Inside a robot's cast wrist neck, a 35 mm shaft turns at up to 2,130 rpm and carries a bevel gear on its front end; this part holds the shaft's two 35 x 55 x 10 bearings and a 35 x 55 x 7 oil seal behind them. Measured forward from the flat steel face, with a 56 mm hole, that closes the neck at the rear, the housing offers a 93 mm recess to 5 mm, an 84 H6 bore to 38 mm and then only a rough cored hole, at least 75 mm wide; the rear bearing's back face belongs at 11.2 mm and the front bearing's front face at 207 mm. In the worst stop the gear pushes sideways with 2 kN, 24 mm ahead of the front bearing's face, and 400 are needed yearly.

Only the first 38 mm of the neck is machined, yet the front bearing sits at 207 mm, so the sleeve has to reach there as a cantilever. Its 84 mm seat is pressed in with 0.03 mm of interference over 31 mm. Behind it, a 92 mm flange, 4.8 mm thick, lies in the recess with 0.2 mm to spare, and the closing face keeps it from working out.

From there a 68 mm tube with a 51 mm bore runs forward, 3.5 mm clear of the rough hole. The front bearing takes 2.3 kN at 166 mm from the seat, which bends the steel tube by 0.023 mm. Aluminium would give three times that, and the gear mesh would feel it, so I use C45.

It is turned from hollow bar in two chuckings. Each end has a 55 mm seat with a shoulder at the 51 mm bore; the rear one is 21 mm deep, to take the seal as well.

CAD program (build123d, mm):

```python
"""Neck sleeve. Carries the two bearings and the oil seal of the bevel gear's shaft. z runs forward; the flat steel face that closes the neck lies at z = -261."""

from types import SimpleNamespace as Sizes
from build123d import *

TIGHT = 0.03
SNUG = 0.015
A4_GEAR = Sizes(od=198, pilot=162, pcd=184, screws=16, screw=8, flange=30, back=40, nose=166, front=48, face=54, out=146, out_pcd=132, out_screws=16, out_screw=8, bore=56, ratio=91)
A4_SEAT = -315
SLEEVE = Sizes(od=68, seat=84, seat_length=36, flange=92, thick=5, bore=51, end=-54, seal_room=11)
BEARINGS = {"6002": (15, 32, 9), "6202": (15, 35, 11), "6905": (25, 42, 9), "6906": (30, 47, 9), "6907": (35, 55, 10), "6810": (50, 65, 7), "6820": (100, 125, 13), "SL04 5008": (40, 68, 38)}


def turned(outline, on=Plane.XY):
    """A solid of revolution about the plane's normal."""
    with BuildPart() as piece:
        with BuildSketch(Plane(on.origin, x_dir=on.x_dir, z_dir=-on.y_dir)):
            with BuildLine():
                Polyline([(d / 2, z) for d, z in outline], close=True)
            make_face()
        revolve(axis=Axis(on.origin, on.z_dir))
    return piece.part


SLEEVE_START = A4_SEAT + A4_GEAR.face + 0.2
NECK_BEARINGS = (SLEEVE_START + SLEEVE.seal_room, SLEEVE.end - BEARINGS["6907"][2])

(_, seat, width), od, z0, z1 = BEARINGS["6907"], SLEEVE.seat + TIGHT, SLEEVE_START, SLEEVE.end
z2, z3 = A4_SEAT + A4_GEAR.face + SLEEVE.thick, A4_SEAT + A4_GEAR.face + SLEEVE.seat_length
seat -= SNUG
with BuildPart() as sleeve:
    add(turned([(seat + 1, z0), (SLEEVE.flange, z0), (SLEEVE.flange, z2), (od, z2), (od, z3 - 1), (od - 2, z3), (SLEEVE.od, z3), (SLEEVE.od, z1 - 1), (SLEEVE.od - 2, z1), (seat + 1, z1), (seat, z1 - 0.5),
                (seat, z1 - width), (SLEEVE.bore, z1 - width), (SLEEVE.bore, NECK_BEARINGS[0] + width), (seat, NECK_BEARINGS[0] + width), (seat, z0 + 0.5)]))

result = sleeve.part
```
